Please design the bracket that carries a motor's feedback socket. Datum: the centre of a flat seat on the motor's side; x along the seat, z outward.

- Seat: an opening of 11.5 mm (x) by 5.5 mm lets two plugs and their leads through. M3 threads 5.5 mm deep lie at x = ±14.5 mm.
- Seal: a frame 18 mm (x) by 11.5 mm and 1 mm thick lies round the opening and wants 20% squeeze.
- Socket: a 21 mm square flange with four M2.5 screws at 16 x 16 mm. It needs a 13 mm hole; its contacts reach 8 mm behind the flange, and the leads turn below them. It stands 11.5 mm proud.
- Socket tip to seat: 38 mm at most.

The socket's shell must be earthed through the bracket. Each motor has one; 4,000 a year.

Seen from the end, the part is a block with two ears and a shallow channel below, the same all along. So it is a length of 6063 extrusion, sawn 22 mm wide, then drilled and milled from above only.

The channel is 18.6 mm wide and 0.8 mm deep. It squeezes the 1 mm seal by 20%, while the feet beside it bear metal to metal. They and the socket's seat are left unpainted, and that makes the earth path.

The block is 22 mm square for the 21 mm flange, and 15 mm high. The 13 mm hole stops 3 mm above the seat, so the leads have 4 mm below the contacts to turn in. With the socket the whole stands 26.5 mm off the seat.

The ears are 5.5 mm thick and reach x = ±18 mm. An M3 cap head fits between block and edge.

The model, in FreeCAD:

```python
"""Socket pod. Carries the feedback socket, away from the power cable. Its feet bear on bare metal beside the gasket"""

import math
import FreeCAD as App
import Part
from FreeCAD import Vector

PITCH = {2: 0.4, 2.5: 0.45, 3: 0.5, 4: 0.7, 5: 0.8}
CLEAR = {2: 2.4, 2.5: 2.9, 3: 3.4, 4: 4.5}
PLUG_WAY_CORNER = 2.5
SOCKET_HOLES = 16
SOCKET_HOLE_D = 13
SOCKET_TAP = 6.5
POD_WIDE = 22
POD_HIGH = 15
POD_FLOOR = 3
POD_HALF = 18
POD_EAR = 5.5
POD_SCREW_AT = 14.5
POD_WAY = (11.5, 5.5)
POD_GASKET = (18, 11.5, 1)
POD_SQUEEZE = 0.2


def rounded(points, radius):
    """Face of a right-angled outline with every corner rounded."""
    corners = []
    for i, p in enumerate(points):
        a = (points[i - 1] - p).normalize() * radius
        b = (points[(i + 1) % len(points)] - p).normalize() * radius
        corners.append((p + a, p + (a + b) * (1 - math.sqrt(0.5)), p + b))
    edges = []
    for i, (start, middle, end) in enumerate(corners):
        edges.append(Part.LineSegment(corners[i - 1][2], start).toShape())
        edges.append(Part.Arc(start, middle, end).toShape())
    return Part.Face(Part.Wire(edges))


def holes(points, diameter, start, end):
    return [Part.makeCylinder(diameter / 2, abs(end - start), Vector(x, y, min(start, end))) for x, y in points]


def tapped(points, size, start, end):
    """Blind threads, with the tap drill two pitches deeper."""
    deeper = end + math.copysign(2 * PITCH[size], end - start)
    return holes(points, size, start, end) + holes(points, size - PITCH[size], start, deeper)


SOCKET_SCREWS = [(i * SOCKET_HOLES / 2, j * SOCKET_HOLES / 2) for i in (-1, 1) for j in (-1, 1)]
POD_SCREWS = [(side * POD_SCREW_AT, 0) for side in (-1, 1)]


def pod_way():
    """In from the pod, for the encoder's and the thermal switch's plugs."""
    w, h = POD_WAY[0] / 2, POD_WAY[1] / 2
    return rounded([Vector(-w, -h, 0), Vector(w, -h, 0), Vector(w, h, 0), Vector(-w, h, 0)], PLUG_WAY_CORNER)


POD_CHANNEL = (POD_GASKET[0] + 0.6, POD_GASKET[2] - POD_SQUEEZE)


def pod_section():
    half = [
        (POD_CHANNEL[0] / 2, POD_CHANNEL[1]),
        (POD_CHANNEL[0] / 2, 0),
        (POD_HALF, 0),
        (POD_HALF, POD_EAR),
        (POD_WIDE / 2, POD_EAR),
        (POD_WIDE / 2, POD_HIGH),
    ]
    outline = half + [(-x, z) for x, z in reversed(half)]
    return rounded([Vector(x, -POD_WIDE / 2, z) for x, z in outline], 0.35)


pod = pod_section().extrude(Vector(0, POD_WIDE, 0))
pod = pod.cut(holes([(0, 0)], SOCKET_HOLE_D, POD_HIGH, POD_FLOOR))
pod = pod.cut(pod_way().extrude(Vector(0, 0, POD_FLOOR)))
pod = pod.cut(tapped(SOCKET_SCREWS, 2.5, POD_HIGH, POD_HIGH - SOCKET_TAP))
pod = pod.cut(holes(POD_SCREWS, CLEAR[3], 0, POD_EAR))

result = pod
Part.show(result)
```
